736,000 of these a year, please: the sheet from which a servo motor's stator is stacked, 46 mm long when bonded.

The rotor has ten poles, measures 39.4 mm over its magnets and 40 mm over their band, and puts about 0.92 T across the gap. It turns at 3000 rpm, at most 4500. The stack is to sit 0.1 mm tight in an 88 mm aluminium bore, on a film of heat-conducting epoxy. A key, 6 mm wide, reaches in to a radius of 42.6 mm and takes 7.95 N m.

There are twelve coils, one to a tooth, each of 78 turns of 0.7 mm wire. They are wound in place by a needle 1.7 mm wide that enters from the bore, over slot liners 0.25 mm thick. The stator may reach 155 °C.

Ten poles at 3000 rpm mean 250 Hz. I take 0.5 mm M400-50A, a common silicon steel, and punch it in a progressive die, which the quantity easily pays for.

The bore is 41 mm, 0.5 mm clear of the band all round. A tooth collects the flux of 10.7 mm of bore; at 5.5 mm wide it carries at most 0.92 × 10.7 / 5.5 = 1.8 T, near saturation, and anything wider would take room from the copper. The ring behind the slots is nearly 4 mm thick and carries half that flux, about 1.25 T; only beside the keyway does it narrow to 2.7 mm, and there it is as full as a tooth.

The tooth sides are parallel, so the slot widens outward and the coil can build up there. The mouth is 2.6 mm, which passes the needle with 0.45 mm on each side. The outside is 88.1 mm for the grip when cool. Aluminium grows by about 11 millionths per degree more than steel: if stack and frame both go from 20 to 155 °C, the bore gains 88 × 135 × 0.000011 = 0.13 mm on the stack, and the grip is gone. The key then takes the torque, and the epoxy keeps the stack in place and carries its heat. The keyway, 1.4 mm deep, lies behind a tooth and also clocks the sheets for stacking.

CAD program (FreeCAD, mm):

```python
"""Lamination."""

import math
import FreeCAD as App
import Part
from FreeCAD import Vector

STATOR_D = 88
SLOTS = 12
SHEET_T = 0.5
STATOR_TIGHT = 0.1
STATOR_BORE, TOOTH_W, SLOT_FLOOR, SLOT_NECK, SLOT_MOUTH, TIP_ANGLE, SLOT_R = 41, 5.5, 39.5, 22.8, 2.6, 55, 0.6
KEY_W = 6
KEY_PLAY = 0.04
KEY_DEPTH = 1.4
KEY_R = 0.3
HALF_PITCH = math.radians(180 / SLOTS)


def four(x, y):
    return [(x, y), (-x, y), (-x, -y), (x, -y)]


def profile(points, height):
    """A closed outline, extruded; a point's third number rounds that corner."""
    corners = [Vector(p[0], p[1], 0) for p in points]
    solid = Part.Face(Part.makePolygon(corners + corners[:1])).extrude(Vector(0, 0, height))
    for x, y, *radius in points:
        if radius:
            middle = Vector(x, y, height / 2)
            corner = [e for e in solid.Edges if e.CenterOfMass.distanceToPoint(middle) < 1e-4]
            solid = solid.makeFillet(radius[0], corner)
    return solid


def slot_half(s, inset=0):
    """Half the width of a slot between parallel teeth, s from the axis."""
    return s * math.tan(HALF_PITCH) - (TOOTH_W / 2 + inset) / math.cos(HALF_PITCH)


def slot_points():
    """One slot about the x axis, from its mouth round to its mouth."""
    lip = SLOT_NECK - (slot_half(SLOT_NECK) - SLOT_MOUTH / 2) / math.tan(math.radians(TIP_ANGLE))
    side = [(STATOR_BORE / 2 - 2, SLOT_MOUTH / 2), (lip, SLOT_MOUTH / 2), (SLOT_NECK, slot_half(SLOT_NECK), SLOT_R), (SLOT_FLOOR, slot_half(SLOT_FLOOR), SLOT_R)]
    return [(x, -y, *r) for x, y, *r in side] + side[::-1]


def toothed_ring(outer_d, bore_d, height):
    ring = Part.makeCylinder(outer_d / 2, height).cut(Part.makeCylinder(bore_d / 2, height))
    slot = profile(slot_points(), height)
    for i in range(SLOTS):
        ring = ring.cut(slot.rotated(Vector(0, 0, 0), Vector(0, 0, 1), (2 * i + 1) * 180 / SLOTS))
    return ring


KEY_FLOOR = STATOR_D / 2 - KEY_DEPTH
KEYWAY = [(x, KEY_FLOOR + KEY_DEPTH + y, KEY_R) for x, y in four((KEY_W + KEY_PLAY) / 2, KEY_DEPTH)]

sheet = toothed_ring(STATOR_D + STATOR_TIGHT, STATOR_BORE, SHEET_T)
sheet = sheet.cut(profile(KEYWAY, SHEET_T))  # behind a tooth; it also clocks the sheets for stacking

result = sheet
Part.show(result)
```
